A robot's forearm turns ±170° at up to 441°/s. The leads to its wrist need a fixed, smooth passage along the forearm's axis, through a room full of grease. Distances count from the outer face of the lid that holds the part.

- Lid: 12 mm thick, 36 mm bore.
- A stop ring, 12 mm thick, sits loosely on the part against the lid's inner face, with 0.4 mm of play, kept by a 38 mm shaft circlip. In a crash it presses sideways with about 1 kN.
- A turning oil seal for a 38 mm shaft: 30.5 to 37.5 mm.
- A 42 mm bore turns round the part from 162 to 190 mm.
- A turning plastic bush, 38.4 mm bore: 345.5 to 364.5 mm; the part must pass through it.
- Five leads of 4 to 5 mm, with plugs up to 13 × 6 and 9 × 10 mm, and purge air pass inside.
- 300 a year.

The seal and the circlip both ask for 38 mm outside, so I start from drawn aluminium tube of 38 × 32 mm and turn only its ends and groove. The 32 mm bore passes every plug and leaves room for the air. Bare, the tube won't do for the seal's lip: the lengthwise marks of drawing let grease past, and the lip wears a groove into the soft surface. So the land from 28 to 40 mm is polished round the tube until those marks are gone, the sleeve is hard anodised 40 µm thick, and the land is polished again to Ra 0.2 to 0.8 µm. The seat in the lid is masked, as the layer would add 0.04 mm to its interference.

At the lid, the tube is turned down to 36.06 mm over 12 mm and pressed in with 0.06 mm of interference. The step to 38 mm bears on the lid's inner face. The circlip's groove, 36 mm across, starts at 24.4 mm: lid, ring and play.

The sleeve is 368.5 mm long and ends 4 mm beyond the bush, which steadies it. It clears the 42 mm bore by 2 mm a side. In a crash, 1 kN acts 6 mm from the lid; the 36 × 32 mm section sees 3.5 MPa in bending and, with so short a lever, up to 9 MPa in shear, which is little for aluminium. Both ends of the bore are chamfered for the leads. Outside, the far end is pushed through the seal, whose lip a 1 mm chamfer at 45° can cut or fold. So it has a 20° cone from 38 down to 35 mm, 4.1 mm long, with its edges rounded to 0.5 mm. The cone starts at 364.4 mm, which costs the bush only 0.1 mm of its hold.

CAD program (build123d, mm):

```python
"""Cable sleeve, along z; the lid's outer face lies at z = 45.5."""

from collections import namedtuple
from build123d import *

Holes = namedtuple("Holes", "on at d z0 z1")  # plane, places, diameter or thread, mouth and end along the plane's normal
LEAD = 0.5
AXIS = ((0, 0),)
FLAT = Plane.XY
FOREARM = 680
DRUM_X = 58
LID_T = 12
LID_GASKET_T = 0.5
LID_END = DRUM_X - LID_GASKET_T
LID_X = LID_END - LID_T
SLEEVE_SEAL = (38, 62, 7)
SLEEVE_SEAT = Holes(FLAT, AXIS, 36, LID_X, LID_END)
STOP_RING_T = 12
STOP_RING_PLAY = 0.2
SLEEVE_GROOVE = (36, LID_END + STOP_RING_T + 2 * STOP_RING_PLAY, 1.85)  # DIN 471, shaft 38
WRIST_BACK = -290  # from the wrist centre
TUBE_END = FOREARM + WRIST_BACK
SLEEVE_CONE = (1.5, 4.1, 0.5)  # depth, length, rounding of its edges: the seal's lip climbs onto the sleeve at 20 degrees
# Hard anodised but for the seat in the lid; the seal's land, z = 73.5 to 85.5, is polished round the tube to Ra 0.2 to 0.8
CABLE_SLEEVE = [(16, LID_X, LEAD), (SLEEVE_SEAT.d / 2 + 0.03, LID_X, LEAD), (SLEEVE_SEAT.d / 2 + 0.03, LID_END), (19, LID_END), (19, TUBE_END + 24 - SLEEVE_CONE[1]), (19 - SLEEVE_CONE[0], TUBE_END + 24), (16, TUBE_END + 24, LEAD)]


def broken(profile):
    """The corners (r, z) of a profile; a third number chamfers that corner."""
    out = []
    for before, p, after in zip(profile[-1:] + profile[:-1], profile, profile[1:] + profile[:1]):
        here = Vector(p[:2])
        out += [tuple(here + (Vector(q[:2]) - here).normalized() * p[2])[:2] for q in (before, after)] if len(p) > 2 else [p]
    return out


def section_plane(on):
    return Plane(on.origin, on.x_dir, -on.y_dir)


def spin(profile, on=FLAT, mode=Mode.ADD):
    """Revolves a profile (r, z) about the plane's normal."""
    with BuildSketch(section_plane(on)) as section:
        Polygon(*broken(profile), align=None)
    revolve(section.sketch, Axis(on.origin, on.z_dir), mode=mode)


def band(bore, d, z0, z1, on=FLAT, mode=Mode.ADD):
    spin([(bore / 2, z0), (d / 2, z0), (d / 2, z1), (bore / 2, z1)], on, mode)


with BuildPart() as sleeve:
    spin(CABLE_SLEEVE)
    fillet(sleeve.edges().filter_by(GeomType.CIRCLE).filter_by_position(Axis.Z, TUBE_END, TUBE_END + 25).sort_by(SortBy.RADIUS)[-2:], SLEEVE_CONE[2])  # both edges of the cone
    band(SLEEVE_GROOVE[0], SLEEVE_SEAL[1], SLEEVE_GROOVE[1], sum(SLEEVE_GROOVE[1:]), mode=Mode.SUBTRACT)

result = sleeve.part
```
